- Job: hangs a boiler's removable steel front on the case and carries the upper strip of its air seal.
- Datum: the floor of a recess in the case top, at the front edge of two slots. The slots are 26 mm wide, 6 mm deep front to back, and centred 150 mm left and right of the middle.
- Case lip: a flat face 22.5 mm in front of the datum, from the recess floor to 8 mm below it, with its top edge rounded by 2 mm.
- Slot pads: foam 33 × 13 mm and 6 thick, glued under the 0.8 mm sheet of the case top, keeps air out of each slot.
- Seal: foam 8 mm wide and 6 thick, pressed to 4.2 mm against that lip. The side strips, and the steel side rails that carry them, begin 184.5 mm from the middle.
- Front panel: the underside of its top skin is 4.2 mm above the datum, and its rear edge 9.2 mm in front of it.
- Load: the front, up to 4 kg, and the push of the foam. It is hooked on tilted by 5°, then swung shut.
- 100,000 a year, indoors.

Hanging and sealing meet at the same edge, so one folded strip does both. It is 1 mm steel DC01, blanked and folded, spot welded under the front's top skin and painted. Air would pass between the welds, so mastic must fill the corner of this seam from end to end.

Its upright face stands 26.7 mm in front of the datum, which leaves the foam its 4.2 mm. It is 14 mm high and 368 mm long. The steel side rails stand 369 mm apart, and a strip of that full length would have no clearance: cut slightly long, it would not go in. Mastic fills the 0.5 mm gap at each end, and the foam runs on over it to meet the side strips.

Two arms, 34 mm wide, run back and turn down into the slots. Each ends in a 24 mm tongue that reaches 3 mm below the recess floor, and so 2.2 mm into the foam pad. The 5 mm shoulders beside it stand on that floor and carry the weight. The tongue tapers, to find its slot while the front is tilted.

With 20 N on each arm and 16.8 mm from shoulder to rail, bending gives 20 × 16.8/(34 × 1²/6) = 59 MPa, against a yield of at least 140. The foam's push is still to be measured.

The model, in FreeCAD:

```python
"""Top rail. Its two hooks stand on their shoulders beside slots in the case top, and the front swings on them.

x = 0 is the middle, the front faces -y and z is up. The brief's datum lies at y = -211.8, z = 695.
"""

import math

import FreeCAD as App
import Part
from FreeCAD import Vector

WIDTH = 395
HEIGHT = 700
SKIN = 0.8
CHASSIS = 1.0
INNER = WIDTH / 2 - SKIN
SEAL_GAP = 4.2
SEAL_W = 8
LIP_Y = -234.3
LIP_X, RAIL_Y, RAIL_END, RAIL_H = INNER - SEAL_GAP - SEAL_W, LIP_Y - SEAL_GAP, -228, 14
TOP_Z = HEIGHT - SKIN
POCKET_Z = TOP_Z - SEAL_GAP
CLIP_X = 150
CATCH_Y = -210
CLIP_SLOT, SLOT_Y = (26, 6), CATCH_Y + 1.2

BEND_IN, BEND_OUT = CHASSIS, 2 * CHASSIS  # radii inside and outside a bend
END_X = LIP_X - 0.5  # leaves a gap to each side rail, which mastic fills

y, hook = RAIL_Y - CHASSIS / 2, SLOT_Y - CLIP_SLOT[1] / 2 + CHASSIS / 2 + 0.1


def angle(x, length, outer_y, side, foot_z):
    """Sheet from RAIL_END along the top, bent down to foot_z; side is the y direction its upright faces."""
    inner_y = outer_y - side * CHASSIS
    bend_y, bend_z = outer_y - side * BEND_OUT, TOP_Z - BEND_OUT

    def on_bend(radius, degrees):
        a = math.radians(degrees)
        return Vector(x, bend_y + side * radius * math.cos(a), bend_z + radius * math.sin(a))

    outer = [on_bend(BEND_OUT, a) for a in (0, 45, 90)]
    inner = [on_bend(BEND_IN, a) for a in (90, 45, 0)]
    top = Part.makePolygon(
        [outer[-1], Vector(x, RAIL_END, TOP_Z), Vector(x, RAIL_END, TOP_Z - CHASSIS), inner[0]]
    )
    upright = Part.makePolygon(
        [inner[-1], Vector(x, inner_y, foot_z), Vector(x, outer_y, foot_z), outer[0]]
    )
    wire = Part.Wire([Part.Arc(*outer).toShape(), top, Part.Arc(*inner).toShape(), upright])
    return Part.Face(wire).extrude(Vector(length, 0, 0))


# Angled rail
rail = angle(-END_X, 2 * END_X, y - CHASSIS / 2, -1, TOP_Z - RAIL_H)

# Hooks, each with a tapered tongue below its shoulders
half = CLIP_SLOT[0] / 2 - 1
tip = half - 3 / math.tan(math.radians(65))
hooks = []
for x in (-CLIP_X, CLIP_X):
    arm = angle(x - 17, 34, hook + CHASSIS / 2, 1, POCKET_Z)
    outline = [(-half, 0), (half, 0), (tip, -3), (-tip, -3), (-half, 0)]
    tongue = Part.Face(
        Part.makePolygon([Vector(x + dx, hook - CHASSIS / 2, POCKET_Z + dz) for dx, dz in outline])
    ).extrude(Vector(0, CHASSIS, 0))
    hooks += [arm, tongue]

result = rail.multiFuse(hooks).removeSplitter()
Part.show(result)
```
